The compass of our survey drone has to sit level on a sloping roof. Please design what goes between them.

Take the centre of the compass's flat underside as datum. The unit is round, 38 across, and weighs 24 g. Two M3 x 10 screws hold it from above, 22 apart across the aircraft, with their heads 5 above the datum. Its lead leaves at the centre, with a plug that needs an 8 mm hole, and enters the roof through a 10 mm hole straight below. The roof is 22 below the datum there. It falls toward the nose by about 20° and is arched across at a radius of about 270. It is a thin painted plastic skin that can be bonded to but not screwed into.

The unit comes off for service with the fuselage shut. Rain must not get in past the screws; the unit's own seal round its lead keeps it out of the hole in the middle. We build 100 a year.

A level seat on a roof that slopes and arches gives a foot of different height all round. Powder printing in PA12 makes that in one piece, and paint finishes it.

The body is a hollow cone, 38 across at the compass and widening toward 48 at the roof, so the bond gets a broader ring than the unit itself. Walls and top are 2 mm, ample for 24 g. The underside follows the roof with a 0.1 mm bond line.

Two bosses, 8 across and 8 deep, hang under the top for heat-set M3 inserts 4 mm long. Their holes are 6 deep and closed below, so water that creeps down a screw stops there. The screws reach 5 mm below the seat, past the whole insert. An 8 mm hole in the middle passes the plug.

The model, in FreeCAD:

```python
"""Puck foot."""

import math

import FreeCAD as App
import Part
from FreeCAD import Vector

GLUE = 0.1  # bond line; on the formed shells a paste fills gaps up to 1
SMALL_INSERT = 4  # a heat-set insert M3 is as long as it is wide
CHIN_Z = 415
ROOF = [(-390, 496, 520), (-280, 544, 280), (-170, 581, 200), (-60, 599, 190), (50, 601, 188), (160, 584, 190), (270, 548, 215)]
ROOF_HALF = 172
LEAD_HOLE = 8  # a signal lead passes it with its plug
PUCK_X = -264
PUCK_Z = 572
PUCK_D = 38
PUCK_FOOT_D = 48
PUCK_PITCH = 22
SIDES = (-1, 1)
DOWN = Vector(0, 0, -1)


def turned(*profile):
    """A solid of revolution about z from points (radius, z)."""
    points = [Vector(radius, 0, z) for radius, z in profile]
    face = Part.Face(Part.makePolygon(points + points[:1]))
    return face.revolve(Vector(0, 0, 0), Vector(0, 0, 1), 360)


def roof(inset=0.0):
    """All that lies under the domed roof."""
    sections = []
    for x, crown, radius in ROOF:
        top = crown - inset * math.hypot(1, x / 700)
        eave = top - (radius - inset) + math.sqrt((radius - inset) ** 2 - ROOF_HALF**2)
        left, right = Vector(x, -ROOF_HALF, eave), Vector(x, ROOF_HALF, eave)
        arc = Part.Arc(left, Vector(x, 0, top), right).toShape()
        sides = Part.makePolygon([right, Vector(x, ROOF_HALF, CHIN_Z), Vector(x, -ROOF_HALF, CHIN_Z), left])
        sections.append(Part.Wire([arc] + sides.Edges))
    return Part.makeLoft(sections, True, False, False, 8)  # solid, smooth, open, up to degree 8


deep, top, foot = 36, PUCK_D / 2, PUCK_FOOT_D / 2
base = turned((0, 0), (0, -2), (top - 2, -2), (foot - 2, -deep), (foot, -deep), (top, 0))
holes = [Part.makeCylinder(LEAD_HOLE / 2, 4, Vector(0, 0, 0), DOWN)]
bosses = []
for side in SIDES:  # closed bosses for the inserts
    place = Vector(0, side * PUCK_PITCH / 2, 0)
    bosses.append(Part.makeCylinder(SMALL_INSERT, 2 * SMALL_INSERT, place, DOWN))
    holes.append(Part.makeCylinder(SMALL_INSERT / 2, SMALL_INSERT + 2, place, DOWN))
base = base.multiFuse(bosses).removeSplitter()
base = base.cut(holes)
base = base.cut(roof(-GLUE).translated(Vector(-PUCK_X, 0, -PUCK_Z)))

result = base
Part.show(result)
```
